Floor and socket walls for the connection cabinet of a motion ride, 20 a year. Datum: middle of the floor's underside; x sideways, y to the rear, z up.

- Supports: two steel plates with M6 threads at x ±131, y ±22.
- Side sheets stand on the floor, inner faces 224 apart. Their feet share the M6 screws. Their top flanges turn in 16 mm, undersides at z 110.
- The lid's underside is at z 112. Its rear lip hangs to z 86, inner face at y 44.
- Front: six M16 glands at x -38, 0 and 38, z 26 and 62; two 25 mm grommets at x ±20, z 86.
- Rear: six M20 sockets in line with those glands, two more at x ±76, z 62, and M16 glands at x ±76, z 26.
- Floor: M4 earth studs at (98, 27), (19, 27) and (-19, 27).

A guard stands at y 144, and mated plugs with their bends need 98 mm before it. Indoors, dusty, shaken.

Six of these leads pass through both walls, so I keep floor and both walls in one piece: all wall holes are laser cut in the flat, and glands stay in line with their sockets. It is 2 mm galvanised DX51D, which needs no paint and gives the earth studs bare metal.

The outer depth is 84 mm. That puts the rear wall at y 42 and leaves 102 mm to the guard, where 98 are needed. The walls are 222 wide, so the side sheets come down past them with 1 mm each side.

The front wall is 109 high, which leaves a 3 mm slot under the lid. At both ends the side sheets' flanges lie in that slot, 1 mm above the wall's edge. At 110 the edge would touch them, and a wall folded a little high would lift the sheets off the floor. The rear one is only 90: it is folded first, and must swing past the brake's punch when the front wall comes up. Its edge then crosses the punch's middle by 6 mm, 119 mm above the tip, so the punch must be a gooseneck taller than that. The lid's lip still laps over it by 4 mm.

Ledges 64 mm deep carry the floor out to 280 mm overall, under the side sheets' feet, so the M6 screws clamp both sheets to the supports. The earth studs screw into clinch nuts.

The model, in OpenSCAD:

```openscad
// Cabinet chassis. Floor with front and rear walls. z = 0 is the floor's underside, y = 0 lies 358 in front of its middle, and the rows' heights count from 80 below it.

$fn = 96;
eps = 0.1;

BASE_H = 40;
BASE_Z = 40;
BASE_TOP = BASE_Z + BASE_H;
CAB_W = 228;
CAB_FRONT = 316;
CAB_REAR = 400;
CAB_FRONT_H = 109;  // 1 below the side sheets' flanges
CAB_T = 2;
CAB_FOOT = 26;
CAB_SCREW = [131, 22];
CAB_REAR_H = 90;
CHASSIS_W = CAB_W - 2 * CAB_T - 2;
CAB_LEDGE = 64;
CLINCH_HOLE = 5.4;
// each motor's cable enters by a gland in front, in line with its socket behind
LANE = 38;
LOW_ROW = 106;
HIGH_ROW = 142;
GROMMET_ROW = 166;
MOTOR_LANES = [[LANE, HIGH_ROW], [-LANE, HIGH_ROW], [-LANE, LOW_ROW], [0, HIGH_ROW], [0, LOW_ROW], [LANE, LOW_ROW]];
RACK_SOCKET = [2 * LANE, HIGH_ROW];
USB_SOCKET = [-2 * LANE, HIGH_ROW];
FLOOR_GLANDS = [[-2 * LANE, LOW_ROW], [2 * LANE, LOW_ROW]];  // the glands: remote, second stop
GROMMETS = [[20, GROMMET_ROW], [-20, GROMMET_ROW]];
EARTH_AT = [98, 385];
EARTH_STUDS = [EARTH_AT, for (s = [1, -1]) [s * LANE / 2, EARTH_AT[1]]];  // one for each earth lead in the cabinet: the rack's, the base's and the top frame's

CAB_MID = (CAB_FRONT + CAB_REAR) / 2;
CAB_SCREWS = [for (s = [1, -1], k = [1, -1]) [s * CAB_SCREW[0], CAB_MID + k * CAB_SCREW[1]]];
GLANDS = concat(
    [for (p = MOTOR_LANES) [p[0], CAB_FRONT, p[1]]],
    [for (p = FLOOR_GLANDS) [p[0], CAB_REAR, p[1]]]
);
SOCKETS = [for (p = concat(MOTOR_LANES, [RACK_SOCKET, USB_SOCKET])) [p[0], CAB_REAR, p[1]]];

function arc(centre, r, from, to, steps = 24) =
    [for (i = [0 : steps]) let (a = from + (to - from) * i / steps) centre + r * [cos(a), sin(a)]];

// Sheet folded up at the front and rear, to inner radii of one thickness.
module section() {
    bend = 2 * CAB_T;
    front = [CAB_FRONT + bend, bend];
    rear = [CAB_REAR - bend, bend];
    polygon(concat(
        [[CAB_FRONT, CAB_FRONT_H]],
        arc(front, bend, 180, 270),
        arc(rear, bend, 270, 360),
        [[CAB_REAR, CAB_REAR_H], [CAB_REAR - CAB_T, CAB_REAR_H]],
        arc(rear, bend - CAB_T, 360, 270),
        arc(front, bend - CAB_T, 270, 180),
        [[CAB_FRONT + CAB_T, CAB_FRONT_H]]
    ));
}

module floor_holes(places, d) {
    for (p = places)
        translate([p[0], p[1], -eps])
            cylinder(d = d, h = CAB_T + 2 * eps);
}

module wall_holes(places, d) {
    for (p = places)
        translate([p[0], p[1], p[2] - BASE_TOP])
            rotate([90, 0, 0])
                cylinder(d = d, h = 4 * CAB_T, center = true);
}

difference() {
    union() {
        rotate([90, 0, 90])
            linear_extrude(CHASSIS_W, center = true)
                section();
        // ledges under the sides' feet
        translate([-CAB_W / 2 - CAB_FOOT, CAB_MID - CAB_LEDGE / 2, 0])
            cube([CAB_W + 2 * CAB_FOOT, CAB_LEDGE, CAB_T]);
    }
    floor_holes(CAB_SCREWS, 6.6);
    floor_holes(EARTH_STUDS, CLINCH_HOLE);
    wall_holes(GLANDS, 16.2);
    wall_holes(SOCKETS, 20.2);
    wall_holes([for (p = GROMMETS) [p[0], CAB_FRONT, p[1]]], 25);
}
```
